- Steadies the two folded blades of a drone's propeller during transport, without marking them.
- It sits on the arm, a round tube 40 mm outside; datum: the tube's axis.
- The blades lie side by side along the tube, about 77 mm above the axis. Their pivots are 72 mm apart, and here each blade is 35 to 46 mm wide and 3 to 4 mm thick. Packed, they are swung up to 13° to one side, and the piece leans up to 28° round the arm to follow them.
- For flight the user slides it off the blade tips toward the hinge and turns it under the arm. It stays on the craft, under the tips of the turning blades.
- Under each of the two rear arms a spray hose, 8 mm outside, crosses the place where the piece then hangs, 55 mm below the axis and 36 mm to the rear of it.
- By hand, with gloves; no tools.
- Road shake, rotor wash, sun and spray.
- 1,200 a year.

Blades that mustn't be marked and a slide by gloved hand suggest one piece of dense foam. It is flat, so a steel-rule die cuts it from 10 mm sheet, and the die costs little.

The hole for the arm is 39 mm, 1 mm under the tube, so friction holds the piece both along and round the arm. A slot 28 mm wide, flared at its mouth, lets it snap on from the side.

Above is a closed window, 120 mm wide at the top and from 60 to 110 mm above the axis. Both blades fit in it side by side. Its height is for the lean: at 28° the blades take about 44 of the 50 mm. The bars beside and above it are about 10 mm wide.

The heel reaches only 32 mm past the tube's axis. Turned over for flight, the window hangs below the arm and the heel stays at least 20 mm under the blades, even if the piece hangs aslant.

On the rear arms it can't hang straight down: the foam would overlap the spray hose by about 30 mm. There the user turns it by way of the craft's nose and leaves it about 60° aslant, with the window on that side. That clears the hose by over 7 mm, and the heel is then 20 mm under the blades. The angle is set by eye, so it has room both ways: at 45° the foam still clears the hose by 3 mm, and at 75° the piece is still at least 20 mm under the blades.

The part in FreeCAD (millimetres):

```python
"""Blade holder. Foam: it grips the arm's tube, and both blades lie in its window."""

import FreeCAD as App
import Part
from FreeCAD import Vector

HOLDER_W, HOLDER_TOP, HOLDER_FOOT, HOLDER_HEEL, HOLDER_T = 140, 120, 96, 32, 10
HOLDER_BAR, HOLDER_SILL, HOLDER_GRIP, HOLDER_MOUTH = 10, 60, 39, 28


def both_sides(half):
    """A closed outline from its right half."""
    return [*half, *[(-x, y) for x, y in reversed(half)]]


def shape(points, radius=0):
    """A flat plate with its outline through points, with rounded corners."""
    corners = [Vector(x, y, -HOLDER_T / 2) for x, y in points]
    outline = Part.makePolygon([*corners, corners[0]])
    plate = Part.Face(outline).extrude(Vector(0, 0, HOLDER_T))
    if radius:
        # the upright edges are the ones centred at mid-thickness
        upright = [e for e in plate.Edges if abs(e.CenterOfMass.z) < 0.001]
        plate = plate.makeFillet(radius, upright)
    return plate


holder = shape(both_sides([(HOLDER_FOOT / 2, -HOLDER_HEEL), (HOLDER_W / 2, HOLDER_SILL + 18), (HOLDER_W / 2, HOLDER_TOP)]), 9)
window = shape(both_sides([(HOLDER_W / 2 - HOLDER_BAR - 4, HOLDER_SILL), (HOLDER_W / 2 - HOLDER_BAR, HOLDER_SILL + 18), (HOLDER_W / 2 - HOLDER_BAR, HOLDER_TOP - HOLDER_BAR)]), 4)
grip = Part.makeCylinder(HOLDER_GRIP / 2, HOLDER_T, Vector(0, 0, -HOLDER_T / 2))
mouth = shape(both_sides([(HOLDER_MOUTH / 2 + 5, -HOLDER_HEEL), (HOLDER_MOUTH / 2, -HOLDER_HEEL + 11), (HOLDER_MOUTH / 2, 0)]))

result = holder.cut(window).cut(grip).cut(mouth).removeSplitter()
Part.show(result)
```
